We need the small gear on the motor shaft of a drone's rotor drive.

The shaft is 1 mm in diameter, plain, and stands 5 mm out of the motor's face. The mating gear is acetal: 51 teeth, module 0.3, 20° pressure angle, profile shift −0.4. Its axis is 9.18 mm away and its teeth lie from 2.5 to 4.5 mm off the motor's face. The reduction should be close to 5:1. When the motor is fitted, this part goes with it through a 4.4 mm hole.

The motor gives at most 1.7 mN·m and turns at up to 32,000 rpm under load. The drive runs dry and open, indoors. Six go into each craft, 18,000 a year.

Ten teeth against 51 give 5.1:1. So few teeth would be undercut at the root, so I shift the profile by +0.4, which almost removes that and matches the gear's −0.4. The tip diameter is 3.84 mm and passes the 4.4 mm hole.

At 1.7 mN·m the tooth force is 1.7 / 1.5 = 1.1 N, small enough for moulded nylon, which also suits dry running against acetal. The part is 3.4 mm long against a 2 mm gear, so the teeth still cover each other if it sits slightly high or low on the shaft.

The bore is 0.9 mm on a 1 mm shaft. A full round bore that tight would strain the hub, so three flutes leave three narrow lands that crush instead. About 0.7 mm of nylon remains between flute and tooth root. A short cone leads the shaft in.

The model, in CadQuery:

```python
"""Pinion. z = 0 is the end away from the motor, 4.8 mm off the motor's face; +z points to the motor."""

import math
import cadquery as cq

MODULE = 0.3
PINION_TEETH = 10
PRESSURE_ANGLE = 20
SHIFT = 0.4
TOOTH_ROOT_R = 0.08
LEAD_IN = 0.3
PINION_W = 3.4
PINION_BORE, PINION_RELIEF_D, PINION_FLUTE_D = 0.9, 1.1, 0.6  # three lands between flutes crush on the motor shaft and spare the hub


def polar(r, angle):
    return r * math.cos(math.radians(angle)), r * math.sin(math.radians(angle))


def spur(teeth, shift, width, thinned=0.0, dedendum=1.25):
    """Involute teeth, the first on +x."""
    alpha, pitch_r = math.radians(PRESSURE_ANGLE), MODULE * teeth / 2
    base_r, tip_r, root_r = pitch_r * math.cos(alpha), pitch_r + MODULE * (1 + shift), pitch_r - MODULE * (dedendum - shift)
    thickness = MODULE * (math.pi / 2 + 2 * shift * math.tan(alpha)) - thinned
    involute = lambda a: math.tan(a) - a
    half = lambda r: math.degrees(thickness / (2 * pitch_r) + involute(alpha) - involute(math.acos(min(base_r / r, 1))))
    start = max(base_r, root_r + 1.1 * TOOTH_ROOT_R)
    middle = (start + tip_r) / 2
    outline = cq.Workplane("XY").moveTo(*polar(start, -half(start)))
    for k in range(teeth):
        at, step = k * 360 / teeth, 360 / teeth
        outline = (
            outline.threePointArc(polar(middle, at - half(middle)), polar(tip_r, at - half(tip_r)))
            .lineTo(*polar(tip_r, at + half(tip_r)))
            .threePointArc(polar(middle, at + half(middle)), polar(start, at + half(start)))
            .lineTo(*polar(root_r, at + half(start)))
            .lineTo(*polar(root_r, at + step - half(start)))
            .lineTo(*polar(start, at + step - half(start)))
        )
    return (
        outline.close()
        .extrude(width)
        .edges("|Z")
        .filter(lambda e: math.hypot(e.Center().x, e.Center().y) < (root_r + start) / 2)
        .fillet(TOOTH_ROOT_R)
    )


bore = (
    cq.Sketch()
    .circle(PINION_BORE / 2)
    .parray((PINION_RELIEF_D - PINION_FLUTE_D) / 2, 0, 360, 3)
    .circle(PINION_FLUTE_D / 2)
    .reset()
    .clean()
)
lead_in = cq.Solid.makeCone(
    PINION_BORE / 2 - 0.02, PINION_RELIEF_D / 2 + 0.03, LEAD_IN, pnt=cq.Vector(0, 0, PINION_W - LEAD_IN)
)

result = (
    spur(PINION_TEETH, SHIFT, PINION_W)
    .cut(cq.Workplane("XY").placeSketch(bore).extrude(PINION_W))
    .cut(cq.Workplane(obj=lead_in))
)
```
